A driverless truck charges by driving up to a dock whose sprung contacts press on fixed counterparts on its front. This is the counterpart for one pole. Positions are in mm from the point where the contact should land, x outward and z up.

- The contact is 10 across, presses with 40 N and carries 60 A. The truck strays up to 8 in any direction.
- Current leaves at the back, through a 16 mm copper post at the landing point.
- Two M5 screws hold the part, at (33, −23) and (−33, 23).
- A pilot contact, 36 wide and 22 high with each corner cut off 9 wide and 7 high, sits at (−28.5, −36). It must stay well apart.
- The plastic carrier ends along a line from (45, −5) to (−8, 38).
- The other pole is a mirror image of this layout.
- 40 a year.

The contact may land anywhere within 8 + 5 = 13 mm of the middle, so the bar must be at least 26 mm wide there. A slanting band 29.6 mm wide covers that. It runs from screw to screw, parallel to the carrier's sloping edge, and stays about 17 mm away from the pilot contact. The screw heads lie 40 mm from the middle, out of the contact's reach.

Copper carries the 60 A with little loss, and the post can be brazed straight to its back. At 3 mm the band has a section of about 89 mm², so heating in the bar is small.

Both faces are flat and alike. The same piece turned over serves the other pole, so one laser program makes both. The corners are rounded to 3.5 mm, and the two 5.5 mm holes are cut with the outline.

The part in build123d (millimetres):

```python
"""Charging bar. X points outward and Y up (the brief's z); the origin is behind the landing point, at half the thickness."""

from build123d import *

BAR_HALF = [(-39.5, 13), (13.5, -30), (39.5, -30)]
BAR_SCREW = (33, -23)
COPPER_T = 3
COPPER_R = 3.5
CLEAR = {3: 3.4, 4: 4.5, 5: 5.5, 6: 6.6, 8: 9, 10: 11}  # ISO 273


def outline(points, radius=0, mode=Mode.ADD):
    """A polygon in the open sketch, with rounded corners."""
    with BuildSketch() as shape:
        Polygon(*[tuple(p)[:2] for p in points], align=None)
        if radius:
            fillet(shape.vertices(), radius)
    face = shape.face()
    add(face if face.normal_at().Z > 0 else -face, mode=mode)


def eyes(points, d):
    with Locations(*points):
        Circle(d / 2, mode=Mode.SUBTRACT)


def contact_outline(half):
    return [*half, *[(-x, -y) for x, y in half]]


with BuildPart() as bar:
    with BuildSketch():
        outline(contact_outline(BAR_HALF), COPPER_R)
        eyes(contact_outline([BAR_SCREW]), CLEAR[5])
    extrude(amount=COPPER_T / 2, both=True)

result = bar.part
```
